A wall-mounted inverter of 33.6 kg hangs by the upper edge of the air outlet in its back sheet. That edge needs a reinforcement on the sheet's inner face. Heights run from this edge, widths from the centre line.

- Back sheet: aluminium, 1.5 mm. The outlet is 366 mm wide and 40 mm high, with 4 mm corner radii, and stays open.
- The sheet ends 201 mm to each side and 19 mm above the edge, with 20 mm corner radii. A welded seam and 1.5 mm walls follow its outline; stay clear of both.
- The bracket's lip is 356 mm wide and centred. It needs 12 mm of free depth behind the edge it carries.
- Cooling fins stand 18 mm from the sheet. From 25 mm below the edge downward a casting, and from 37 mm the fins, come within 3 to 4 mm of it, out to 180.2 mm from the centre.
- Load: three times the weight, 990 N.
- Outdoors, -40 to 60 °C.
- 50,000 a year.

The edge has to carry 990 N on a lip that may touch it anywhere. If the lip bore in the middle, the 15 mm band above the outlet, taken alone as a simple beam, would see 990 × 366 / 4 / (4 × 15² / 6) = 604 MPa. That is far beyond this alloy. So two seats stand 1 mm below the sheet's edge, centred 165.5 mm out, and the span between them sees only 495 × 17.5 / 150 = 58 MPa. Their flats are 21.5 mm long and, with the unit centred, lie wholly on the lip. They bear 990 / (2 × 21.5 × 4) = 5.8 MPa.

The plate is 4 mm thick, which leaves the lip 18 - 4 = 14 mm.

Two legs, 14 mm wide, double the narrow sheet beside the outlet and end 25 mm below it, on full-width sheet. They start 183 mm out, clear of the fins. The outline keeps 4 mm inside the sheet's edge, away from the seam.

It is stamped flat from 5052, which welds to the aluminium back, and is powder-coated with it.

The part in CadQuery (millimetres):

```python
"""Hook plate.

The sheet's inner face lies on z = 0, and y runs up; the outlet's upper edge, from which the brief measures heights, is at y = 677.
"""

import cadquery as cq

BOX_W, BOX_TOP, BOX_R = 402, 696, 20
SHROUD_BOTTOM = 206
OUTLET, OUTLET_R = (-183, 183, 637, 677), 4  # the wall bracket hooks under its upper edge
HOOK_T, HOOK_INSET, HOOK_FOOT_Z = 4, 4, 612  # a plate doubles that edge and the outlet's sides, clear of the seam
HOOK_SEAT, HOOK_SEAT_DROP = 25, 1  # it rests on the bracket with a seat at each end, so that the span between them isn't bent


def panel(span, thickness):
    left, right, bottom, top = span
    return (
        cq.Workplane("XY")
        .center((left + right) / 2, (bottom + top) / 2)
        .rect(right - left, top - bottom)
        .extrude(thickness)
    )


half_width = BOX_W / 2 - HOOK_INSET
opening = panel((*OUTLET[:2], SHROUD_BOTTOM, OUTLET[3]), HOOK_T).edges("|Z").fillet(OUTLET_R)

seat_x = OUTLET[1] - OUTLET_R - 1 - HOOK_SEAT / 2
seat_y = OUTLET[3] - HOOK_SEAT_DROP / 2
seat_outline = (
    cq.Sketch()
    .push([(-seat_x, seat_y), (seat_x, seat_y)])
    .trapezoid(HOOK_SEAT, HOOK_SEAT_DROP, 30, angle=180)
)
seats = cq.Workplane("XY").placeSketch(seat_outline).extrude(HOOK_T)

plate = (
    panel((-half_width, half_width, HOOK_FOOT_Z, BOX_TOP - HOOK_INSET), HOOK_T)
    .edges("|Z").edges(">Y").fillet(BOX_R - HOOK_INSET)
    .cut(opening)
    .edges("|Z").edges("<Y").fillet(HOOK_T)
    .union(seats)
)

result = plate
```
